People will reach into an open battery case with tools in hand. This part keeps fingers and spanners off the terminals of eight cells, yet lets them see the joints. Datum: the pack's centre, at the cradle's underside.

The cells cover 320.5 × 201.5 mm and their tops lie at 121 mm; screw heads reach 132.5 mm. The cradle's side walls end at 112 mm, but carry tabs up to 139 mm that stand 207.1 mm apart inside. Two sleeved rods, 12.7 mm across, cross the pack at x ±53 mm, height 127.6 mm, and may carry your part. The case's lid is at 167 mm.

On the +y side, two leads 7.5 mm thick leave at x ±25 mm, with their tops at 134.5 mm. Ten 1.6 mm sense wires leave together at x 86 mm, up to 141.6 mm high. A 12 mm test finger must not enter. It must not feed a fire. 10 a year.

Seeing the joints calls for a clear sheet, and fire for a flame-retardant grade: 2 mm polycarbonate. It is cut flat, and four skirts are bent hot over a form with a 3 mm inside radius. The corners stay open, so each skirt bends by itself and no mould is needed for ten a year.

The underside lies at 146 mm, 13.5 mm above the screw heads. The skirts hang to 114 mm: 7 mm below the cells' tops, and 2 mm above the cradle's walls. Across the pack the cover measures 206.3 mm outside, so it slips between the tabs with 0.4 mm on each side.

The rods pass through 13.1 mm holes in the long skirts. The cover hangs on them, and can't be lifted off until they are drawn.

Three slots in the +y skirt let the leads out. They are 10 mm wide: enough for a 7.5 mm lead, too narrow for the test finger. They end at 136 mm for the main leads and 142 mm for the sense wires.

The model, in build123d:

```python
"""Terminal cover. z = 0 is the cradle's underside."""

import math
from build123d import *

INCH = 25.4
SIDES = (-1, 1)  # signs of x for the two rods
CELL = (160, 50, 118)
CELL_POLES = 110
SEPARATOR_T, LINER_T = 0.5, 1  # insulating sheets between the cells and under them
PACK = (2 * CELL[0] + SEPARATOR_T, 4 * CELL[1] + 3 * SEPARATOR_T)
CRADLE_T = 2.28
SPACER_D = INCH / 2
CELL_TOP = CRADLE_T + LINER_T + CELL[2]
TOP_ROD = (53, CELL_TOP + SPACER_D / 2)
CELL_PAD_FITTED = 2.8
CRADLE_IN = PACK[1] / 2 + CELL_PAD_FITTED
INNER_POLE = (CELL[0] + SEPARATOR_T - CELL_POLES) / 2
COVER_T, COVER_R, COVER_Z, COVER_HEM, COVER_PLAY = 2, 3, 146, 114, 0.4  # a clear cover over all terminals, which hangs on the top rods
COVER_IN = (PACK[0] / 2 + 2, PACK[1] / 2 + COVER_PLAY)
LEAD_SLOT, SENSE_X = 10, 86  # narrower than a finger
COVER_SLOTS = [(-INNER_POLE, 136), (INNER_POLE, 136), (SENSE_X, 142)]  # x and top
UP = (Align.CENTER, Align.CENTER, Align.MIN)
Y = Vector(0, 1, 0)
Z = Vector(0, 0, 1)


def at(point, z_dir=Z, x_dir=None):
    return Plane(origin=point, z_dir=z_dir, x_dir=x_dir).location


def boss(d, start, end, mode=Mode.ADD):
    """A cylinder along z of each current location."""
    with Locations((0, 0, min(start, end))):
        Cylinder(d / 2, abs(end - start), align=UP, mode=mode)


def bore(d, start, end):
    boss(d, start, end, Mode.SUBTRACT)


def block(xs, ys, zs, mode=Mode.ADD):
    with Locations((min(xs), min(ys), min(zs))):
        Box(abs(xs[1] - xs[0]), abs(ys[1] - ys[0]), abs(zs[1] - zs[0]), align=Align.MIN, mode=mode)


def outline(points):
    """A face through points; a third number is the radius of the arc that leads to the point, positive if it turns left."""
    edges = []
    for a, b in zip([points[-1], *points], points):
        p, q = Vector(*a[:2]), Vector(*b[:2])
        if len(b) > 2:
            sag = b[2] - math.copysign(math.sqrt(max(b[2] ** 2 - (q - p).length ** 2 / 4, 0)), b[2])
            edges.append(Edge.make_three_point_arc(p, (p + q) / 2 + (q - p).normalized().cross(Z) * sag, q))
        elif (q - p).length > 1e-6:
            edges.append(Edge.make_line(p, q))
    face = Face(Wire(edges))
    return face if face.normal_at().Z > 0 else -face


def pad(face, plane, start, end, mode=Mode.ADD):
    """Extrudes a sketch on a plane between two offsets."""
    extrude(plane.offset(start) * face, end - start, dir=plane.z_dir, mode=mode)


COVER_FLAT, COVER_HOLE = [v - COVER_R for v in COVER_IN], SPACER_D + COVER_PLAY

r, t, low = COVER_R, COVER_T, COVER_Z - COVER_R
with BuildPart() as cover:
    for plane, half, along in ((Plane.XZ, *COVER_FLAT), (Plane.YZ, *COVER_FLAT[::-1])):
        pad(outline([(half + r, COVER_HEM), (half + r + t, COVER_HEM), (half + r + t, low), (half, COVER_Z + t, r + t), (-half, COVER_Z + t), (-half - r - t, low, r + t), (-half - r - t, COVER_HEM),
                     (-half - r, COVER_HEM), (-half - r, low), (-half, COVER_Z, -r), (half, COVER_Z), (half + r, low, -r)]), plane, -along, along)
    with Locations(*(at((k * TOP_ROD[0], 0, TOP_ROD[1]), Y) for k in SIDES)):
        bore(COVER_HOLE, -CRADLE_IN, CRADLE_IN)
    for x, top in COVER_SLOTS:
        block((x - LEAD_SLOT / 2, x + LEAD_SLOT / 2), (0, CRADLE_IN), (COVER_HEM, top), Mode.SUBTRACT)

result = cover.part
```
